Please design the chest emblem of a toy robot cat. It is purely decorative: a tinted, glossy badge with seven upright bars, tallest in the middle.

It lies in a pocket with a flat floor. Take the datum on that floor, on the centreline, level with two 2.2 mm through holes at x = ±13. The pocket is 40.4 mm wide from y = −7.2 to 9.2, and 23.8 mm wide from there up to y = 18.2. It is roughly 2.5 mm deep in the middle and 1.5 mm at its sides, since the chest is curved. The chest also leans back, which leaves only about 1.3 mm in the middle of the top edge. The wall behind it is 1.63 mm thick at the holes, with 1.9 mm of free room behind it once the toy is closed.

Children will pick at the edges, and the badge must not come out from the front. Indoor use. 100,000 a year.

The badge must look deep and glossy and stay in when picked at, so I mould it in tinted polycarbonate from a polished cavity.

The outline leaves 0.2 mm all round. The face is curved to a radius of 130 mm, which drops 20² / 260 = 1.5 mm at the sides and so follows the chest from side to side. At the top edge, where the chest leans back, the badge stands about 3.1 − 1.3 = 1.8 mm proud. The rim is 3.1 mm high in the middle and 1 mm wide. The field lies 0.5 mm under it. Seven bars at a pitch of 5.1 mm rise 1.1 mm from the field, with 5° of draft, and are about 21, 16, 11 and 8 mm long from the middle outward.

Two 2 mm studs go through the holes. They are moulded long and staked with heat from inside into heads 3.6 mm across and 0.9 mm high. These can't pass the 2.2 mm holes, and no screw or glue shows. A fingernail that lifts the top edge with, say, 20 N pries the badge over its bottom edge and pulls each stud with 20 × 25 / 7 / 2 = 36 N. That is 11 MPa, and polycarbonate yields at about 60.

The model, in CadQuery:

```python
"""Badge. Its back lies on z = 0, and the brief's datum is at x = 0, y = 68. Its studs are moulded long, and staked inside the chest."""

import math
import cadquery as cq

DRAFT = 0.8
BADGE = [(20, 61), (20, 77), (11.7, 77), (11.7, 86)]
BADGE_BACK, BADGE_FRONT, BADGE_CURVE = -89.6, -92.7, 130
BARS, BAR_PITCH, BAR_FOOT = [83.5, 78.5, 73.5, 70.5], 5.1, 62.5
BADGE_PEGS, BADGE_WALL, STUD, STUD_HEAD = [(-13, 68), (13, 68)], 1.65, 2, (3.6, 0.9)


def prism(points, radius, z0, z1, draft=DRAFT):
    """A round-cornered prism that narrows toward z1 by the draft."""
    h = z1 - z0
    foot = cq.Wire.makePolygon([cq.Vector(x, y, z0) for x, y in points], close=True)
    foot = foot.fillet2D(radius, foot.Vertices())
    top = foot.offset2D(-h * math.tan(math.radians(draft)), "intersection")[0]
    return cq.Workplane(obj=cq.Solid.makeLoft([foot, top.translate(cq.Vector(0, 0, h))], True))


def both(half):
    """A symmetric outline from its right half."""
    return [*half, *[(-x, y) for x, y in half[::-1] if x]]


def badge_outline(grow=0):
    return both([(x + grow, z + (grow if z > BADGE[0][1] else -grow)) for x, z in BADGE])


def face(h):
    """The cylinder whose crown, at height h, curves the front."""
    return cq.Workplane("XZ", origin=(0, 95, h - BADGE_CURVE)).circle(BADGE_CURVE).extrude(40)


staked = True

crown = BADGE_BACK - BADGE_FRONT
badge = prism(badge_outline(), 0.6, 0, 5).intersect(face(crown))

recess = (
    cq.Workplane("XY", origin=(0, 0, 0.5))
    .polyline(badge_outline(-1))
    .close()
    .extrude(5.5)
    .edges("|Z")
    .fillet(0.6)
    .cut(face(crown - 0.5))
)
badge = badge.cut(recess)

for k in range(1 - len(BARS), len(BARS)):
    x0, x1, top = k * BAR_PITCH - 1.4, k * BAR_PITCH + 1.4, BARS[abs(k)]
    bar = prism([(x0, BAR_FOOT), (x1, BAR_FOOT), (x1, top), (x0, top)], 0.8, 0.5, 4.5, 5)
    badge = badge.union(bar.intersect(face(crown + 0.6)))

d, h = STUD_HEAD
studs = cq.Workplane("XY").pushPoints(BADGE_PEGS).circle(STUD / 2).extrude(-BADGE_WALL)
heads = (
    cq.Workplane("XY", origin=(0, 0, -BADGE_WALL))
    .pushPoints(BADGE_PEGS)
    .circle((d if staked else STUD) / 2)
    .extrude(-h * (1 if staked else (d / STUD) ** 2))
)

result = badge.union(studs).union(heads)
```
